Under each motor of a spraying drone hangs a hollow lance that carries a valve and an atomizer. It is split lengthwise; you design the right half.

Datum: the arm tube's axis under the motor, x outward along the arm, z up, mid-plane y = 0.

- Motor mount: two fins, outer faces at y = ±13, lower edge z = -41, M4 threads at (x, z) = (-7, -33) and (7, -33).
- Valve: 32 x 50 mm, 22 mm thick, centred at (22, -172), M4 thread through its middle. Its outlet hose, 10 mm, leaves downward at x = 30.5 and bows outward.
- Atomizer: 22 mm tang with an M4 thread at (0, -230); its body starts at z = -242.
- A 34 mm hole in the motor's guard, at z = -54.

A 10 mm hose and thin leads run inside. Landing shocks: 6 N m at the mount, shared by both halves. Chemicals, sun. 40,000 a year.

Half a shell, open toward the mid-plane, lets the fitter lay in valve, hose and leads before closing it. I mould it in PA6-GF30 with a 2 mm wall.

The upper part is a 32 mm round stem, which passes the guard with 1 mm all round. Lower down it widens into a faceted body around the valve. An opening at the bottom lets the outlet hose bow outward.

Two sunk wells end 11 mm from the mid-plane, exactly on the flanks of valve and tang. Their M4 screws clamp metal or valve body and don't bend the shell. At the top, a 3 mm ear lies on the fin's outer face. This half carries 3 N m there; over 14 mm between the screws that is 215 N each, or 18 MPa in the ear's holes.

The edges where the mould's halves shut on each other lean 3°, so that the steel doesn't scrape.

The part in FreeCAD (millimetres):

```python
"""Right lance."""

import math

import FreeCAD as App
import Part
from FreeCAD import Vector

KEEL_OUT = 13
KEEL_Z = -41
LANCE_SCREWS = [(-7, -33), (7, -33)]
EAR_T = 3
STEM_D = 32
STEM_BEAD = -76
LANCE_END = -242
VALVE_AT = (22, -172)
VALVE_W = 22
TANG_AT = (0, -230)
SHELL = 2  # wall of the lance
RIB_R = 1
SEAT_R = 0.7
SHUT_OFF = 3  # lean of the edges along which a mould's halves shut on each other
FAIRING = [(90, 0, (0, 20, 0)), (4, 0, (47, 0, 0)), (176, 0, (-30, 0, 0)), (4, 26, (47, 0, -158)), (176, 16, (-30, 0, -142)), (90, 12, (0, 20, -125)), (4, -40, (47, 0, -212)), (176, -12, (-30, 0, -205)), (0, 90, (0, 0, -86)), (0, -90, (0, 0, -262))]
CLEAR = {2.9: 3.3, 3: 3.4, 4: 4.5, 4.2: 4.7, 5: 5.5, 6: 6.2}
SIDES = (1, -1)


def polar(radius, angle):
    return radius * math.cos(math.radians(angle)), radius * math.sin(math.radians(angle))


def normal(azimuth, elevation):
    level, up = polar(1, elevation)
    return Vector(*polar(level, azimuth), up)


def narrowing(height, draft):
    return height * math.tan(math.radians(draft))


def rim(points, radius, y, inset=0):
    """A counterclockwise outline of (x, z) at that y, with rounded corners, moved inward by the inset."""
    corners = []
    for i, (x, z) in enumerate(points):
        x0, z0 = points[i - 1]
        x1, z1 = points[(i + 1) % len(points)]
        before = Vector(z0 - z, 0, x - x0).normalize()
        after = Vector(z - z1, 0, x1 - x).normalize()
        side = 1 if before.x * after.z - before.z * after.x > 0 else -1
        centre = Vector(x, y, z) + (before + after) * (side * radius / (1 + before.dot(after)))
        reach = side * radius - inset
        middle = (before + after).normalize()
        corners.append((centre - before * reach, centre - middle * reach, centre - after * reach))
    edges = []
    for i, (start, middle, end) in enumerate(corners):
        edges.append(Part.LineSegment(corners[i - 1][2], start).toShape())
        edges.append(Part.Arc(start, middle, end).toShape())
    return Part.Wire(edges)


def post(spot, d, out0, out1, draft=0):
    """Round boss or hole toward -Y, d across at out0, narrowing by the draft toward out1."""
    x, z = spot
    base, high = Vector(x, -out0, z), out1 - out0
    if draft:
        return Part.makeCone(d / 2, d / 2 - narrowing(high, draft), high, base, Vector(0, -1, 0))
    return Part.makeCylinder(d / 2, high, base, Vector(0, -1, 0))


def faceted(facets, blend, inset=0):
    """A convex skin through its facets with all edges blended; with an inset, the room inside it."""
    core = Part.makeBox(2000, 2000, 2000, Vector(-1000, -1000, -1000))
    beyond = Part.makeBox(6000, 6000, 6000, Vector(-3000, -3000, 0))
    for azimuth, elevation, (x, y, z) in facets:
        for side in SIDES if azimuth % 180 else (1,):
            n = normal(side * azimuth, elevation)
            place = App.Placement(Vector(x, side * y, z) - n * blend, App.Rotation(Vector(0, 0, 1), n))
            core = core.cut(beyond.transformed(place.toMatrix())).Solids[0]
    return core.makeOffsetShape(blend - inset, 1e-4)


WELL_D = 9.5


def wells(shell, spots, floor, top, skin, screw_d):
    """Sunk screw seats of a shell: each has its floor at that level and opens through the skin toward top."""
    bosses = [post(spot, WELL_D + 2 * SHELL, floor, skin - SHELL / 2, -1) for spot in spots]
    shell = shell.fuse(bosses).removeSplitter()
    inside = -(skin - SHELL)
    corners = [e for e in shell.Edges if isinstance(e.Curve, Part.Circle) and abs(e.Curve.Center.y - inside) < 0.01]
    shell = shell.makeFillet(RIB_R, corners)
    for spot in spots:
        bore = post(spot, WELL_D, floor + SHELL, top, -1)
        seat = [e for e in bore.Edges if abs(e.CenterOfMass.y + floor + SHELL) < 0.01]
        shell = shell.cut(bore.makeFillet(SEAT_R, seat))
        shell = shell.cut(post(spot, CLEAR[screw_d], floor, floor + SHELL))
    return shell


def lance_skin(inset=0):
    top, end = KEEL_Z + 20, -140
    stem = Part.makeCylinder(STEM_D / 2 - inset, top - end, Vector(0, 0, end))
    stem.rotate(Vector(0, 0, 0), Vector(0, 0, 1), 90)
    profile = [(0, STEM_BEAD + 8), *((STEM_D / 2 + r - inset, STEM_BEAD + z) for r, z in ((-1, 8), (2, 3), (2, -3), (-1, -8))), (0, STEM_BEAD - 8)]
    points = [Vector(0, r, z) for r, z in profile]
    bead = Part.Face(Part.makePolygon(points + points[:1])).revolve(Vector(0, 0, 0), Vector(0, 0, 1), 360)
    return faceted(FAIRING, 11, inset).fuse(stem).fuse(bead).removeSplitter()


EAR_EDGE = [(8, KEEL_Z - 9), (8, KEEL_Z), (13, KEEL_Z + 3), (13, KEEL_Z + 15)]
EAR_RIM = EAR_EDGE + [(-x, z) for x, z in EAR_EDGE[::-1]]
VALVE_OUT = (VALVE_AT[0] + 8.5, 0, -214)


def make_right_lance():
    p = lance_skin().cut(lance_skin(SHELL))
    lean = narrowing(40 - 0.1, SHUT_OFF)
    half = Part.makeWedge(
        -60 + lean, -40, LANCE_END + lean, LANCE_END, -60,
        60 - lean, -0.1, KEEL_Z - lean, KEEL_Z, 60,
    )
    p = p.common(half)
    ear = Part.makeLoft([
        rim(EAR_RIM, 2, -KEEL_OUT),
        rim(EAR_RIM, 2, -KEEL_OUT - EAR_T, narrowing(EAR_T, 2)),
    ], True, True)
    p = p.fuse(ear).removeSplitter()
    p = wells(p, [VALVE_AT, TANG_AT], VALVE_W / 2, 30, FAIRING[0][2][1], 4)
    for spot in LANCE_SCREWS:
        p = p.cut(post(spot, CLEAR[4], 0, STEM_D))
    p = p.cut(Part.makeCylinder(19 / 2, 250 - 208, Vector(VALVE_OUT[0] + 1.5, 0, -250)))
    return p.removeSplitter()


result = make_right_lance()
Part.show(result)
```
